- Datum: centre of the tub, at the top of its rim.
- The tray sorts small things in a craft box: at least three spaces, one of them for 260 mm brushes. Its contents must show through the box's clear lid.
- The tub's opening is 154.2 × 308.2 mm with 12.1 mm corners, in a wall 1.9 mm thick. Its sides close in by 1.5° each. The tub's floor is 109.6 mm down, and 65 mm above it must stay free for bottles.
- The shut lid leaves 2.5 mm above the rim at the rear and 36.1 mm over the middle. At the front, nothing may reach beyond 81 mm from the centre.
- One hand lifts it straight out with 0.8 kg inside: 10 N in all.
- Paint, oils and wiping alcohol get on it.
- Yearly need: 100,000.

A lip round the top carries the tray on the rim, so it needs no ledge inside the tub. The lip is 4 mm wide and 1.5 mm thick, and ends 80.4 mm from the centre. The walls start 0.7 mm clear of the tub and taper 2°, so the tray lifts freely.

At 34 mm deep it leaves 77 mm below. The rear compartment is just over 300 mm long; three others lie in front.

I choose clear PP, which stands the oils, injection moulded with 1.5 mm walls. The arch handle is moulded in one with the tray. An open slot through the floor lets the tool reach its underside, so the mould pulls straight.

The arch rises 31 mm and clears the lid by 3.6 mm. Its bar is a channel 10 mm high, about 52 mm³ in section modulus: 10 × 103 / 4 / 52 gives about 5 MPa. The window under it is 21 mm high above the tray, which is snug.

The model, in CadQuery:

```python
"""Tray. With the top of its lip at z = 0, which is 1.5 above the top of the tub's rim; x runs to the front."""

from math import radians, tan
import cadquery as cq

WALL = 1.9
TRAY_WALL = 1.5
DRAFT = 1
SIDES = (-1, 1)
TUB_W = 158
TUB_L = 312
TUB_R = 14
GATE_D = 6
GATE_H = 0.6
DIMPLE_D, DIMPLE_H = 4, 1.2  # where a sprue is drilled off
TRAY_GAP, TRAY_H, TRAY_DRAFT, TRAY_LIP, TRAY_FLOOR_R = 0.7, 34, 2, 4, 2.2
DIVIDER_T, DIVIDER_DRAFT, DIVIDER_X, DIVIDER_Y, SLOT_X = 1.2, 0.6, -11, 51, 8
ARCH_X = (DIVIDER_X + SLOT_X) / 2
ARCH_H, ARCH_T, ARCH_BAR, ARCH_R, ARCH_ROUND, ARCH_LEAN, ARCH_FOOT = 31, 8.5, 10, 17, 3, 6, 11
ARCH_EDGE = 0.6  # the round on the edges that the fingers lift
BUTTON_D, BUTTON_H, BUTTON_DOWN = 4.5, 0.3, 7  # under each foot of the arch; low enough to strip from the mould
TRAY_GATE = (-2, -62)


def slope(angle):
    return tan(radians(angle))


def pad(x0, x1, length, z0, z1, angle=DRAFT, r=0, y=0):
    """A block with draft: full size at z0, smaller at z1."""
    plan = cq.Sketch().rect(x1 - x0, length)
    if r:
        plan = plan.vertices().fillet(r)
    plane = cq.Plane(((x0 + x1) / 2, y, z0), (1, 0, 0), (0, 0, z1 - z0))
    return cq.Workplane(plane).placeSketch(plan).extrude(abs(z1 - z0), taper=angle)


def rod(x, z, d, y0, y1, lead=0):
    """A cylinder along y, with a lead-in at y1."""
    plane = cq.Plane((x, y0, z), (1, 0, 0), (0, y1 - y0, 0))
    part = cq.Workplane(plane).circle(d / 2).extrude(abs(y1 - y0))
    if lead:
        part = part.faces(cq.NearestToPointSelector((x, y1, z))).edges().chamfer(lead)
    return part


def gate_pad(x, y, z, way):
    """The round pad on the wall opposite a gate; `way` is +1 if it stands up."""
    return cq.Solid.makeCone(GATE_D / 2, GATE_D / 2 - GATE_H, GATE_H, cq.Vector(x, y, z), cq.Vector(0, 0, way))


def dimple(x, y, z, way):
    """The hollow that is left where a sprue is drilled off; `way` is +1 if it points up."""
    return cq.Solid.makeCone(DIMPLE_D / 2, 0, DIMPLE_H, cq.Vector(x, y, z), cq.Vector(0, 0, way))


def tub(inset, top, bottom, angle, round_=0):
    """The tub's outline, inset, from top down to bottom."""
    part = pad(inset - TUB_W / 2, TUB_W / 2 - inset, TUB_L - 2 * inset, top, bottom, angle, TUB_R - inset)
    if round_:
        part = part.edges("<Z").fillet(round_)
    return part


def arch(inset, thick, round_=0):
    """The outline of the tray's handle, inset, filled and standing on z = 0."""
    foot = DIVIDER_Y + DIVIDER_T / 2 - inset
    top = foot - (ARCH_H - inset) * slope(ARCH_LEAN)
    side = (
        cq.Workplane("YZ")
        .polyline([(-foot, 0), (foot, 0), (top, ARCH_H - inset), (-top, ARCH_H - inset)])
        .close()
        .extrude(TUB_W, both=True)
        .edges(">Z and |X")
        .fillet(ARCH_R - inset)
    )
    part = pad(ARCH_X - thick / 2, ARCH_X + thick / 2, TUB_L, 0, ARCH_H + 1).intersect(side)
    if round_:
        part = (
            part.edges()
            .filter(lambda e: e.Center().z > 1 and e.BoundingBox().xlen < thick / 2)
            .fillet(round_)
        )
    return part


inset = WALL + TRAY_GAP
root = DIVIDER_T / 2 + TRAY_H * slope(DIVIDER_DRAFT)
walls = [(DIVIDER_X - root, DIVIDER_X + root, TUB_L, 0), (DIVIDER_X - root, SLOT_X + root, 2 * (DIVIDER_Y + root), 0),
         *[(DIVIDER_X, TUB_W / 2, 2 * root, s * DIVIDER_Y) for s in SIDES]]
compartments = tub(inset + TRAY_WALL, 0, TRAY_WALL - TRAY_H, TRAY_DRAFT)
for x0, x1, length, y in walls:
    compartments = compartments.cut(pad(x0, x1, length, -TRAY_H, 0, DIVIDER_DRAFT, y=y))
rooms = compartments.edges("not >Z").fillet(TRAY_FLOOR_R - TRAY_WALL)

window = arch(ARCH_BAR, 2 * ARCH_T)
reach = DIVIDER_Y - ARCH_BAR + 1
grip = (
    arch(0, ARCH_T, ARCH_ROUND)
    .cut(window)
    # The arch is a channel, open on its inner side
    .cut(arch(DIVIDER_T, ARCH_T - 2 * TRAY_WALL, ARCH_ROUND - TRAY_WALL))
    # The edges of the cheeks around the window
    .edges(cq.selectors.BoxSelector((-TUB_W, -reach, 1), (TUB_W, reach, ARCH_H - ARCH_BAR + 1)))
    .filter(lambda e: e.BoundingBox().xlen < 1)
    .fillet(ARCH_EDGE)
)

lip = (
    cq.Workplane("XY")
    .rect(TUB_W + 2 * (TRAY_LIP - inset), TUB_L + 2 * (TRAY_LIP - inset))
    .extrude(-TRAY_WALL)
    .edges("|Z")
    .fillet(TUB_R + TRAY_LIP - inset)
    .edges(">Z")
    .fillet(TRAY_WALL / 2)
)
tray = tub(inset, 0, -TRAY_H, TRAY_DRAFT, TRAY_FLOOR_R).union(lip).cut(rooms)
# An open slot under the arch, through which the mould reaches its underside
rim = root - DIVIDER_T
tray = tray.cut(pad(DIVIDER_X - rim, SLOT_X + rim, 2 * (DIVIDER_Y + rim), -TRAY_H, 0, DIVIDER_DRAFT))
tray = tray.union(grip)
# The arch's cheeks run on down the ends of the slot, and end in a round
leg = ARCH_BAR - DIVIDER_T - ARCH_EDGE
for s in SIDES:
    for k in SIDES:
        x = ARCH_X + k * (ARCH_T - TRAY_WALL) / 2
        cheek = pad(x - DIVIDER_T / 2, x + DIVIDER_T / 2, leg, 0, -ARCH_FOOT, DIVIDER_DRAFT, y=s * (DIVIDER_Y - leg / 2))
        tray = tray.union(cheek.edges(cq.NearestToPointSelector((x, 0, -TRAY_H))).fillet(ARCH_BAR / 2))
    tray = tray.union(rod(ARCH_X, -BUTTON_DOWN, BUTTON_D, s * DIVIDER_Y, s * (DIVIDER_Y + DIVIDER_T / 2 + BUTTON_H), BUTTON_H / 2))
tray = tray.union(gate_pad(*TRAY_GATE, TRAY_WALL - TRAY_H, 1))
tray = tray.cut(dimple(*TRAY_GATE, -TRAY_H, 1))

result = tray
```
